We need the rear cover of a robot coupling's piston chamber. Positions are (y, z) in mm from the chamber's centre, depths from the cover's inner face.

The housing is 159 mm wide and 62 mm high. It has four corner posts, from |y| = 65 and |z| = 17 outward with 3 mm corners, which meet the wrist plate 5 mm behind the inner face. The cover lies between them and must not touch that plate. Eight springs, 16.5 mm across and up to 181 N each, stand at (±30.5, ±9) and (±49.5, ±9); their ends reach 3.5 mm into the cover. Two piston guide posts have 5.03 mm spigots at (±40, 0). Two 6 mm dowels pass through at (±71, 7.5). Boost air arrives by a 3.8 mm hole at (−26, 24) and must reach the chamber, whose edge is at z = 21. A 1.5 mm O-ring in the housing's face seals against the cover; its middle line runs 2.2 mm outside the chamber's edge and bends out to z = 27.8 round the boost hole. Switch leads leave at y = ±37 along the top edge, in T-slots 5.2 mm wide at the mouth, 6.5 mm wide below a 1.5 mm lip, and 5 mm deep.

Air and springs push it off with 4.3 kN. Coolant mist. 500 a year.

The outline is a cross, 129.8 mm wide between the posts and 33.8 mm high at the ends, which leaves 0.1 mm to each post. At 4.7 mm thick it lies 0.3 mm clear of the wrist plate at rest, and it needs that room. The 4.3 kN bows it over the 53.4 mm between its screw rows: by 0.03 mm if they hold its edges rigid, but by up to 0.22 mm, pockets counted, if the edges can tilt. That still leaves 0.08 mm. A cover of 4.9 mm would be stiffer, but it could bow by 0.19 mm with only 0.1 mm of room, and so touch the plate.

I mill it from 7075-T6 and hard anodise it. Most of the features are on the inner face, so they are cut in one set-up: spring pockets of 17 mm, 3.5 mm deep, which leave 1.2 mm of floor; reamed 5 mm through holes for the guide posts, which are pressed in with retaining compound to keep the air in; and a groove 3 mm wide and 2.5 mm deep, from the boost hole down past the chamber's edge. The groove saves a cut through the chamber's wall, over which the piston's seal runs.

One dowel has a round hole and the other a 7 mm slot, so the cover is located without fighting their spacing. Ten countersunk M3 screws share the 4.3 kN at 430 N each and stay below the outer face. T-shaped notches continue the switch slots.

The part in FreeCAD (millimetres):

```python
"""Cover."""

import FreeCAD as App
import Part
from FreeCAD import Vector

SIDES = (-1, 1)
EDGE = 0.3  # lead-in chamfer of small holes
LENGTH = 159
HEIGHT = 62
END, TOP = LENGTH / 2, HEIGHT / 2
MOUNT_Y = 71
DOWEL_D = 6
DOWEL_Z = 7.5
DOWEL_PLAY = 0.03
DOWEL_SLOT = 7
COVER_X, COVER_T, COVER_GAP = 55, 4.7, 0.1  # 0.3 short of the wrist plate, as air and springs bow the cover by up to 0.22
NOTCH_Y, NOTCH_Z = 65, 17
NOTCH_R = 3
COVER_SCREW_Y, COVER_SCREW_Z, END_SCREW_Z = (13, 50), 26.7, -7.5
M3_HOLE = 3.4
M3_SINK = 6.9
PORT_Y = 26
SLOT_Y = 37
SLOT_W = 5.2
SLOT_DEPTH, SLOT_LIP, SLOT_INSIDE = 5, 1.5, 6.5
CHANNEL_D = 3
BOOST_Z = 24
BOOST_MOUTH = 2.5
SPRING_Y, SPRING_Z, SPRING_POCKET_D = (30.5, 49.5), 9, 17
SPRING_TO = 58.5
POST_SPIGOT_D = 5
DOWELS = [(s * MOUNT_Y, DOWEL_Z) for s in SIDES]
COVER_SCREWS = [(s * y, t * COVER_SCREW_Z) for s in SIDES for y in COVER_SCREW_Y for t in SIDES] + [(s * MOUNT_Y, END_SCREW_Z) for s in SIDES]
SPRINGS = [(s * y, t * SPRING_Z) for s in SIDES for y in SPRING_Y for t in SIDES]
POSTS = [(s * sum(SPRING_Y) / 2, 0) for s in SIDES]

FRONT = Vector(-1, 0, 0)
REAR = Vector(1, 0, 0)


def cover_outline():
    y, z = NOTCH_Y - COVER_GAP, NOTCH_Z - COVER_GAP
    quarter = [(END, z), (y, z), (y, TOP)]
    half = quarter + [(-u, v) for u, v in quarter[::-1]]
    return half + [(-u, -v) for u, v in half]


def slot_section(y):
    """A T-slot of the top face seen along x."""
    inside, mouth, lip = SLOT_INSIDE / 2, SLOT_W / 2, TOP - SLOT_LIP
    half = [(inside, TOP - SLOT_DEPTH), (inside, lip), (mouth, lip), (mouth, TOP)]
    return [(y + u, v) for u, v in half] + [(y - u, v) for u, v in half[::-1]]


def on_x(x, places):
    return [Vector(x, y, z) for y, z in places]


def plate(corners):
    """The solid inside these corners, as thick as the cover."""
    points = on_x(0, corners)
    return Part.Face(Part.makePolygon(points + points[:1])).extrude(REAR * COVER_T)


def slot(a, b, d, depth):
    """A round-ended slot of width d from the cover's inner face, between the end centres a and b."""
    a, b = on_x(0, [a, b])
    along = (b - a).normalize() * (d / 2)
    side = REAR.cross(along)
    wire = Part.Wire([
        Part.LineSegment(a - side, b - side).toShape(),
        Part.Arc(b - side, b + along, b + side).toShape(),
        Part.LineSegment(b + side, a + side).toShape(),
        Part.Arc(a + side, a - along, a - side).toShape(),
    ])
    return Part.Face(wire).extrude(REAR * depth)


def holes(d, depth, mouths, into, lead=0):
    """A flat-bottomed hole at each of these places, with a lead-in at its mouth."""
    tools = []
    for mouth in mouths:
        tool = Part.makeCylinder(d / 2, depth - lead, mouth + into * lead, into)
        if lead:
            tool = tool.fuse(Part.makeCone(d / 2 + lead, d / 2, lead, mouth, into))
        tools.append(tool)
    return tools


cover = plate(cover_outline())
notch_edges = [
    e for e in cover.Edges
    if abs(abs(e.CenterOfMass.y) - (NOTCH_Y - COVER_GAP)) < 1e-3
    and abs(abs(e.CenterOfMass.z) - (NOTCH_Z - COVER_GAP)) < 1e-3
]
cover = cover.makeFillet(NOTCH_R + COVER_GAP, notch_edges)

for s in SIDES:
    cover = cover.cut(plate(slot_section(s * SLOT_Y)))
cover = cover.cut(holes(SPRING_POCKET_D, SPRING_TO - COVER_X, on_x(0, SPRINGS), REAR))
cover = cover.cut(holes(POST_SPIGOT_D, COVER_T, on_x(0, POSTS), REAR, lead=EDGE))
cover = cover.cut(slot((-PORT_Y, SPRING_Z), (-PORT_Y, BOOST_Z), CHANNEL_D, BOOST_MOUTH))
cover = cover.cut(holes(DOWEL_D + DOWEL_PLAY, COVER_T, on_x(0, DOWELS[:1]), REAR, lead=EDGE))

y, z = DOWELS[1]
reach = (DOWEL_SLOT - DOWEL_D - DOWEL_PLAY) / 2
cover = cover.cut(slot((y - reach, z), (y + reach, z), DOWEL_D + DOWEL_PLAY, COVER_T))
slot_edges = [
    e for e in cover.Edges
    if abs(e.CenterOfMass.x) < 1e-3
    and (e.CenterOfMass - Vector(0, y, z)).Length < DOWEL_SLOT / 2
]
cover = cover.makeChamfer(EDGE, slot_edges)

cover = cover.cut(holes(M3_HOLE, COVER_T, on_x(COVER_T, COVER_SCREWS), FRONT, lead=(M3_SINK - M3_HOLE) / 2))

result = cover
Part.show(result)
```
